This sleeve is the fixed, flexing gear of a hollow-shaft robot joint reducer with a ratio of 86:1. Heights run from its seat under the outer ring toward its open mouth at 26 mm.

- Outer ring: 90 mm outside; an 88.4 mm bore reaches 1.2 mm below the seat and centres the sleeve. An O-ring seals at 76 mm.
- Screws on an 84 mm circle: twelve M3 from 0°, four M3 from 15°.
- Rear cover: 73.97 mm spigot from below, its web starting at -0.95 mm; its flange may lie 2 to 3 mm down.
- Ball bearing: 49.3 mm outside, 8 mm wide, upper face at 25.5 mm. It lifts the teeth by 0.27 mm at two opposite lobes.
- Mating ring: 172 internal teeth, module 0.3, from 14.5 to 26 mm.
- A 55 mm bore surrounds the sleeve.

Peak torque is 107 N m and top input speed 6,500 rpm, in grease. We need 10,000 a year.

The sleeve must bend twice per input turn and still hold 107 N m. I make barrel and diaphragm 0.25 mm thick, which gives 107,000/(2π × 24.8² × 0.25) = 111 MPa of shear. The diaphragm runs outward for 12 mm to a stiff 2.3 mm brim, so the barrel can warp without working the screws. Radii of 1 mm or more ease both of its ends.

For 86:1 it has 170 teeth, two fewer than the ring. The barrel bends as a cone, so the teeth are tapered and stand 0.06 mm further in at the mouth; bent, they bear along the band. The bore is 0.01 mm under the bearing, for a snug fit.

The steel is 42CrMo4, forged and tempered before cutting, since a later quench would distort so thin a wall. It is turned, then hobbed. The pilot is ground to 88.37 mm, and fatigue life has to be tested.

CAD program (FreeCAD, mm):

```python
"""Hat 20 flexspline."""

from math import cos, radians, sin, sqrt, tan

import FreeCAD as App
import Part
from FreeCAD import Vector

FLANK = 25
TIP, DEDENDUM = 0.5, 1.25  # in modules from the pitch circle: the flexspline's tips, the hob's depth
CREST = 0.85  # the teeth are tapered against the barrel's cone from the mouth to where it lifts them so many modules
HEEL = 0.1  # in modules, the tips at the teeth's inner end: they lift less there, and full ones would clash as they leave the mesh
RUN_OUT = 25  # slope from the toothed band down to the plain wall
SLIP, SNUG = 0.03, 0.01  # on the diameter: off a spigot; off the flexspline's bore round the flexible bearing
FINE = 0.3
SLIGHT = 0.2
CLEAR = 3.4  # ISO 273, medium

module, teeth, bore, lead, width = 0.3, 170, 49.3, 0.1, 8
lift = 0.9 * module
d, brim, brim_d, pilot_d = 90, 2.3, 74, 88.4
top, band, wall, bend = 26, 11, 0.25, 1

SKIRT, SKIRT_GAP = 1.2, 0.1  # an outer ring's skirt, and the seam under it, which stays open so that the brim seats by its screws
ROOT_FILLET = 1.0  # where a diaphragm meets its brim or boss
CAM_SINK = 0.5  # the wave generator's face lies this far inside the flexspline's mouth

pitch_r, seat_r = module * teeth / 2, (bore - SNUG) / 2
tip_r, heel_r, barrel_r = pitch_r + TIP * module, pitch_r + HEEL * module, seat_r + wall
balls = CAM_SINK + width / 2
cone = lift / (top - balls)
mouth_lift, crest_lift = lift + cone * balls, CREST * module
crest, run_out = (mouth_lift - crest_lift) / cone, (heel_r - barrel_r) / tan(radians(RUN_OUT))
# From the mouth, and how far out the teeth are shifted there: so their flanks bear all along the band
taper = [(0, lift - mouth_lift), (crest, lift - crest_lift), (band + run_out, 0)]


def half_section(corners):
    """The face to revolve, through corners (r, z). A third number chamfers that square corner, or rounds it if it is negative."""
    points = [Vector(c[0], 0, c[1]) for c in corners]
    bends = []
    for k, (r, z, *size) in enumerate(corners):
        corner = points[k]
        if not size:
            bends.append((corner, corner, []))
            continue
        reach = abs(size[0])
        back = (points[k - 1] - corner).normalize() * reach
        ahead = (points[(k + 1) % len(points)] - corner).normalize() * reach
        start, end = corner + back, corner + ahead
        if size[0] > 0:
            edge = Part.LineSegment(start, end).toShape()
        else:
            edge = Part.Arc(start, corner + (back + ahead) * (1 - 1 / sqrt(2)), end).toShape()
        bends.append((start, end, [edge]))
    edges = []
    for (_, end, edge), (next_start, _, _) in zip(bends, bends[1:] + bends[:1]):
        edges += edge + [Part.LineSegment(end, next_start).toShape()]
    return Part.Face(Part.Wire(edges))


def toothed_face(corners, z):
    points = [Vector(x, y, z) for x, y in corners]
    return Part.Face(Part.makePolygon(points + points[:1]))


def holes(circle_d, count, start=0.0):
    """Clearance holes through the brim, on a bolt circle with its first hole at the angle start."""
    angles = [radians(start + 360 * k / count) for k in range(count)]
    return [Part.makeCylinder(CLEAR / 2, brim + 2, Vector(circle_d / 2 * cos(a), circle_d / 2 * sin(a), -brim - 1)) for a in angles]


def band_corners():
    """The flexspline's outline from the plain wall over the tips and round the mouth, which has a lead-in for the ring and one for the bearing."""
    corners = [(barrel_r, band + run_out), (heel_r, band), (tip_r, crest), (tip_r, 0, FINE), (seat_r + lead, 0), (seat_r, CAM_SINK)]
    return [(r, top - depth, *size) for r, depth, *size in corners]


def tooth_gaps():
    """What the hob takes out of a flexspline as it follows the taper; a tooth lies on +x."""
    outline = [(pitch_r + h * module, side * module * (radians(45) + h * tan(radians(FLANK))))
               for side, h in ((-1, -DEDENDUM), (-1, 1), (1, 1), (1, -DEDENDUM))]
    runs = []
    for (near, shift), (far, next_shift) in zip(taper, taper[1:]):
        face = toothed_face([(r + shift, y) for r, y in outline], top - near)
        runs.append(face.extrude(Vector(next_shift - shift, 0, near - far)))
    gap = runs[0].fuse(runs[1])
    return [gap.rotated(Vector(0, 0, 0), Vector(0, 0, 1), 360 * (k + 0.5) / teeth) for k in range(teeth)]


def hat_flexspline_section():
    pilot, seam = (pilot_d - SLIP) / 2, -SKIRT - SKIRT_GAP
    return [(brim_d / 2, -brim, FINE), (d / 2, -brim, SLIGHT), (d / 2, seam, SLIGHT), (pilot, seam), (pilot, 0, FINE), (barrel_r, 0, -bend),
            *band_corners(), (seat_r, -wall, -bend - wall), (brim_d / 2, -wall, -ROOT_FILLET)]


flexspline = half_section(hat_flexspline_section()).revolve(Vector(0, 0, 0), Vector(0, 0, 1), 360)
mounts = holes(84, 12)
brim_screws = holes(84, 4, 15)  # these only hold the unit together until the robot's screws clamp the brim
flexspline = flexspline.cut(mounts + brim_screws)
flexspline = flexspline.cut(tooth_gaps())

result = flexspline
Part.show(result)
```
